One piece should close the tail of a quadcopter and hold its battery plug and two antennas.

Datum: centreline x = 0, y aft, ground z = 0. It sits between plates at z 14 and 36, on two 5 mm standoffs at (±12.2, 66), and goes on from above.
- XT60 panel plug, centre z 30.3, facing aft: body 15.8 x 8, flange 27 x 2, two M2 screws 20.5 apart. Unplugging pulls 40 N aft.
- T antenna: 70 mm long, 1.8 thick, lying across at y 78, z 22.3, with a 3.4 mm stem forward.
- Video antenna: 3.4 mm stalk entering from aft at x -7, z 17.4.
- A receiver 16 wide and 3 high lies on the lower plate, from y 63 to 73.

Propellers sweep 64.8 mm round (±82.5, 77) at z 31 to 37. Crashes are routine. 12,000 a year.

The antennas need a grip that gives in a crash, and the plug needs a firm hold. TPU does the first. For the second, steel nuts spread the load.

Two eyes, 22 mm tall, slide over the standoffs and fill the height between the plates, so the 40 N pull goes straight into the frame. Square M2 nuts drop into slots from above, behind 3.5 mm of plastic. They press on it with 40 / 24.4 = 1.64 MPa. Shoulders 27 mm wide back the plug's flange.

The body is 32 mm wide at the standoffs and narrows aft, which leaves 2.6 mm to the propellers. Inside, a 17 mm wide room takes the receiver.

Below the plug a step reaches back to y 80.5. The T antenna lies in a groove across it. Both stems push into holes that taper from about 3.3 to 3.0 mm, so the plastic grips them without glue.

It is injection moulded, with two slides for the standoff holes and nut slots.

The model, in CadQuery:

```python
"""Tail holder."""

import cadquery as cq

BOTTOM_Z = 3
PLATE_T = 3
ARM_T = 5
BAY_H = 22
ARM_Z = BOTTOM_Z + PLATE_T
MAIN_Z = ARM_Z + ARM_T
DECK_Z = MAIN_Z + PLATE_T
TOP_Z = DECK_Z + BAY_H
M2_CLEAR = 2.2
TAIL_POST = (12.2, 66)
POST_EYE = 5.2
TAIL_FACE_Y, TAIL_END_Y, TAIL_STEP = 76, 80.5, (21, 11.4)  # the plug's face, and the step under it that holds the antennas
TAIL_ROWS = [(TAIL_POST[1], 16), (69.5, 15.4), (TAIL_FACE_Y, 10.8)]
TAIL_ROOM_W, TAIL_WALL_Y, EYE_D = 17, 73.5, 7.6
XT60_W = 15.8
XT60_H = 8
XT60_FLANGE, XT60_SCREWS = (27, 2), 20.5  # panel-mounting XT60E-M
PLUG_NUT_AF = 4
PLUG_NUT_Y = 72.5
PLUG_SLOT = 2.8
XT60_Z = 30.3
DIPOLE_Y = 78
DIPOLE_Z = 22.3
DIPOLE_D = 1.8
STEM_D = 3.4
VIDEO_ANTENNA = (-7, 17.4)
STALK_BOSS = (6.4, 5)


def pair(*points):
    return [(side * x, y) for x, y in points for side in (1, -1)]


def faceted(plane, *rows):
    """A solid with straight flanks through rectangles (width, height, x, y), each given with its height over the plane."""
    chain, level = cq.Workplane(plane), 0
    for h, (width, height, x, y) in rows:
        chain = chain.workplane(offset=h - level).moveTo(x, y).rect(width, height)
        level = h
    return chain.loft(ruled=True)


def drafted(plane, box, start, end, lean):
    """A rectangle at start that grows by lean a side until end."""
    width, height, x, y = box
    return faceted(plane, (start, box), (end, (width + 2 * lean, height + 2 * lean, x, y)))


def cone(place, y, radius, end_radius, length):
    """A cone from y toward the nose."""
    x, z = place
    return cq.Workplane(obj=cq.Solid.makeCone(radius, end_radius, length, cq.Vector(x, y, z), cq.Vector(0, -1, 0)))


ACROSS = "XZ"  # x and z; heights run toward the nose
PLUG_HOLES = pair((XT60_SCREWS / 2, XT60_Z))


def tail_room():
    bay = drafted(ACROSS, (TAIL_ROOM_W, 2 * BAY_H, 0, DECK_Z + BAY_H / 2), -TAIL_POST[1], -TAIL_WALL_Y, -0.3)
    return bay.union(drafted(ACROSS, (TAIL_ROOM_W - 1, 2 * (TAIL_STEP[1] - 1), 0, DECK_Z), -TAIL_WALL_Y, 0.5 - TAIL_FACE_Y, -0.1))


def nut_slots(top):
    """Each nut drops in from above; the slot's floor and side keep it from turning."""
    x, y = XT60_SCREWS / 2, PLUG_NUT_Y - PLUG_SLOT / 2
    return [faceted("XY", *((z, (PLUG_NUT_AF + 0.4 + 2 * lean, PLUG_SLOT + lean, side * (x - 0.15), y - lean / 2)) for z, lean in ((XT60_Z - PLUG_NUT_AF / 2 - 0.05, 0), (top, 0.16))))
            for side in (1, -1)]


def shoulders(lean):
    low = XT60_Z - XT60_H / 2 + 0.5 - lean
    return (XT60_FLANGE[0] + 2 * lean, TOP_Z - low, 0, (TOP_Z + low) / 2)


face, back = TAIL_FACE_Y, TAIL_END_Y
posts = cq.Workplane("XY", origin=(0, 0, DECK_Z)).pushPoints(pair(TAIL_POST))

holder = (
    faceted(ACROSS, *((-y, (2 * x, BAY_H, 0, DECK_Z + BAY_H / 2)) for y, x in TAIL_ROWS))
    .union(drafted(ACROSS, (*TAIL_STEP, 0, DECK_Z + TAIL_STEP[1] / 2), -face, -back, -0.15))
    .union(posts.circle(EYE_D / 2).extrude(BAY_H))
    .cut(posts.circle(POST_EYE / 2).extrude(BAY_H))
    .union(faceted(ACROSS, (-face, shoulders(0)), (-TAIL_ROWS[1][0], shoulders(0.3))))  # they bear the plug's flange
    .union(cone(VIDEO_ANTENNA, back + STALK_BOSS[1], STALK_BOSS[0] / 2 - 0.3, STALK_BOSS[0] / 2, STALK_BOSS[1]))
    .cut(tail_room())
    .cut(drafted(ACROSS, (XT60_W + 0.2, XT60_H + 0.2, 0, XT60_Z), -TAIL_WALL_Y, -face, 0.05))  # seat of the XT60 plug
    .cut(drafted(ACROSS, (50, DIPOLE_D + 0.1, 0, DIPOLE_Z), -DIPOLE_Y + DIPOLE_D / 2, -back, 0.1))
)
for place in PLUG_HOLES:
    holder = holder.cut(cone(place, face, M2_CLEAR / 2 + 0.05, M2_CLEAR / 2, face - PLUG_NUT_Y))
for slot in nut_slots(TOP_Z + 0.5):
    holder = holder.cut(slot)
for place, mouth in (((0, DIPOLE_Z), back), (VIDEO_ANTENNA, back + STALK_BOSS[1])):
    holder = holder.cut(cone(place, mouth, STEM_D / 2 - 0.07, STEM_D / 2 - 0.2, mouth - TAIL_WALL_Y))

result = holder
```
